Design the end piece that turns the balls round in a small linear guide. Datum: the block's end face, on the centre line, at track height; x points away from the block.

Balls are 2.38 mm. They leave the loaded tracks at y = ±6.15 and enter 2.6 mm return holes at y = ±13.5, both at z = 0. Each opening has a seat 3.7 mm wide and 0.8 mm deep. A separate guide forms the inside of each turn, centred at y = ±9.825, with a peg of 1.4 mm radius rising to z = 2.1. The rail is 12 mm wide, its top at z = 2.5. A 0.5 mm retaining wire at y = ±4.6 must hook in.

Outside come a 1 mm rubber wiper and a metal plate, all held by M1.6 screws at y = ±13.4, z = 3.1. The surrounding channel is 31.66 mm wide, its roof at z = 5. A round pocket in the roof, 7 mm across and centred over the datum, leaves room up to z = 5.35 for a gate on the piece's top. Annual need: 3,000.

Curved ball ways inside a piece this small cannot sensibly be cut, so the cap is moulded in acetal, which slides well against steel balls. One core forms both turns, the seats for the inner guides and the screw holes. The outside has 0.6 degrees of draft.

The body is 6 mm long and rides 0.25 mm off the rail. A tongue reaches into each track and lifts the balls into the turn. Two pads stand 1 mm further out, beside the wiper, and carry the screws' load past the rubber.

Lips 0.7 mm long enter the seats round the return holes. At 3.66 mm they are close in height, but they are set 0.1 mm inward across the block, because the moulding's width scatters more than its height. Angled grooves catch the wire hooks. Two pockets, 3.4 mm deep, keep the walls even so that the turns do not sink.

CAD program (CadQuery, mm):

```python
"""Return cap. Origin in the face that lies on the block; x points away from the block."""

import math
import cadquery as cq

SIDES = (-1, 1)
RAIL_W = 12
RAIL_H = 7
BALL_D, TRACK_Y, TRACK_Z = 2.38, 6.15, 4.5  # 3/32 in balls
BLOCK_DOWN = 2.5
RETURN_Y = 13.5
RETURN_D = 2.6
TURN_Y, TURN_R = (RETURN_Y + TRACK_Y) / 2, (RETURN_Y - TRACK_Y) / 2
CAP_SCREW_Y, CAP_SCREW_Z, CAP_SCREW_CLEAR = 13.4, 3.1, 1.8
CAP_L, CAP_W, CAP_UP, CAP_DRAFT, CAP_GAP = 6, 31.2, 4.75, 0.6, 0.25
CAP_PAD_Y, CAP_PAD_Z = 11.7, 1.4  # inner corner of the pads that key the wiper and carry the screws' load past it
SCOOP_AT = 2.3
PILOT_SEAT_D = 3.7
PILOT_D = 3.66
PILOT_L = 0.7
PILOT_RELIEF = 0.1  # like a diamond pin, each lip of a cap is close in height and relieved across the block, for the scatter of the moulding's width
WIRE_D, WIRE_Y, WIRE_R, WIRE_LEG, WIRE_HOOK, WIRE_PLAY = 0.5, 4.6, 1, 1.6, 105, 0.05  # keeps the balls in a block that is off its rail
CORING_Y, CORING_W, CORING_H, CORING_L = 9.2, 4, 1.2, 3.4  # pockets that keep the cap's walls even
GUIDE_PEG_R = 1.5
GUIDE_PEG_UP = 2.1
GATE_ROOM = 0.6  # for the vestige of the gate on each guide's peg and on each cap's top
PEG_POCKET_UP = GUIDE_PEG_UP + GATE_ROOM
WIPER_T = 1


def both_sides(half):
    """An outline from its right half, given from the bottom up."""
    return half + [(-y, z) for y, z in reversed(half)]


def saddle(gap, inset=0):
    """The outline of a piece that rides over the rail with that gap, drawn in by `inset` all round."""
    wall, roof = RAIL_W / 2 + gap + inset, RAIL_H - TRACK_Z + gap + inset
    side, bottom, top = CAP_W / 2 - inset, -BLOCK_DOWN + inset, CAP_UP - inset
    return both_sides([(wall, roof), (wall, bottom), (side, bottom), (side, top)])


def wire_end():
    """(x, y) of the corner and the tip of a retaining wire's hook, from the end of the block."""
    hook = math.radians(WIRE_HOOK)
    setback = WIRE_R * math.tan(hook / 2)
    corner = cq.Vector(CAP_L - WIRE_PLAY - WIRE_D / 2 - WIRE_R + setback, WIRE_Y)
    return corner, corner + cq.Vector(math.cos(hook), math.sin(hook)) * (setback + WIRE_LEG)


def hook_groove():
    """The groove that a return cap has for the +y wire's hook: its floor lies under the hook, and its end stops the tip."""
    (corner, tip), r = wire_end(), WIRE_D / 2
    hook = math.radians(WIRE_HOOK)
    bend = corner + cq.Vector(-r * math.tan(hook / 2), r)
    end, start = tip + cq.Vector(-math.sin(hook), math.cos(hook)) * r, bend.x - WIRE_R
    stop = 2 * tip.y - end.y
    setback = (WIRE_R - r) * math.tan(hook / 2)
    return (
        cq.Workplane("XY")
        .moveTo(start, WIRE_Y)
        .lineTo(start, bend.y)
        .lineTo(bend.x - setback, bend.y)
        .tangentArcPoint(
            (bend.x + setback * math.cos(hook), bend.y + setback * math.sin(hook)),
            relative=False,
        )
        .lineTo(end.x, end.y)
        .lineTo(end.x, stop)
        .lineTo(CAP_L, stop)
        .lineTo(CAP_L, WIRE_Y)
        .close()
        .extrude(WIRE_D / 2 + WIRE_PLAY, both=True)
    )


def cap_hollows():
    """What the mould's core forms in a return cap: the two turns, the seats of the return guides, the room ahead of the scoops and the screw holes."""
    r = RETURN_D / 2
    lean = TURN_R * math.tan(math.radians(2 * CAP_DRAFT))
    turn = (
        cq.Workplane("YZ")
        .moveTo(TURN_R, r)
        .lineTo(GUIDE_PEG_R, r + lean)
        .lineTo(GUIDE_PEG_R, PEG_POCKET_UP)
        .lineTo(0, PEG_POCKET_UP)
        .lineTo(0, -r - lean)
        .lineTo(TURN_R, -r)
        .threePointArc((TURN_R + r, 0), (TURN_R, r))
        .close()
        .revolve(180, (0, 0, 0), (0, -1, 0))
    )
    room = cq.Workplane("XY").box(
        SCOOP_AT, RAIL_W + 2 * CAP_GAP + 0.2, 2 * r + 0.6, centered=(False, True, True)
    )
    screws = (
        cq.Workplane("YZ")
        .pushPoints([(s * CAP_SCREW_Y, CAP_SCREW_Z) for s in SIDES])
        .circle(CAP_SCREW_CLEAR / 2)
        .extrude(CAP_L + WIPER_T)
    )
    hollows = room.union(screws)
    for s in SIDES:
        hollows = hollows.union(turn.translate((0, s * TURN_Y, 0)))
    return hollows


def between_pads():
    """The outline of the room that a return cap's two pads leave to the wiper."""
    return both_sides([(CAP_W, -CAP_UP), (CAP_W, CAP_PAD_Z), (CAP_PAD_Y, CAP_PAD_Z), (CAP_PAD_Y, 2 * CAP_UP)])


length = CAP_L + WIPER_T
cap = (
    cq.Workplane("YZ")
    .polyline(saddle(CAP_GAP))
    .close()
    .workplane(offset=length)
    .polyline(saddle(CAP_GAP, length * math.tan(math.radians(CAP_DRAFT))))
    .close()
    .loft(ruled=True)
)

# a tongue in each track scoops the balls out of it
tongue = BALL_D / 2 - CAP_GAP
for s in SIDES:
    cap = cap.union(
        cq.Workplane(
            obj=cq.Solid.makeCone(
                tongue,
                tongue - CAP_L * math.tan(math.radians(CAP_DRAFT)),
                CAP_L,
                cq.Vector(0, s * TRACK_Y, 0),
                cq.Vector(1, 0, 0),
            )
        )
    )

outer_face = cq.Workplane("YZ", origin=(CAP_L, 0, 0))
cap = cap.cut(outer_face.polyline(between_pads()).close().extrude(WIPER_T))
cap = cap.cut(cap_hollows())
coring = (
    cq.Workplane("YZ", origin=(CAP_L, 0, 0))
    .pushPoints([(s * CORING_Y, CAP_SCREW_Z) for s in SIDES])
    .slot2D(CORING_W, CORING_H)
    .extrude(-CORING_L, taper=2 * CAP_DRAFT)
)
cap = cap.cut(coring)

# grooves for the retaining wires' hooks
groove = hook_groove()
cap = cap.cut(groove).cut(groove.mirror("XZ"))

# lips that pilot the cap round the outer half of each return hole
lips = (
    cq.Workplane("YZ")
    .pushPoints([(s * (RETURN_Y - PILOT_RELIEF), 0) for s in SIDES])
    .circle(PILOT_D / 2)
    .extrude(-PILOT_L)
    .cut(
        cq.Workplane("YZ")
        .pushPoints([(s * RETURN_Y, 0) for s in SIDES])
        .circle(RETURN_D / 2)
        .extrude(-PILOT_L)
    )
    .cut(cq.Workplane("YZ").rect(2 * RETURN_Y, PILOT_SEAT_D).extrude(-PILOT_L))
)
cap = cap.union(lips)

result = cap
```
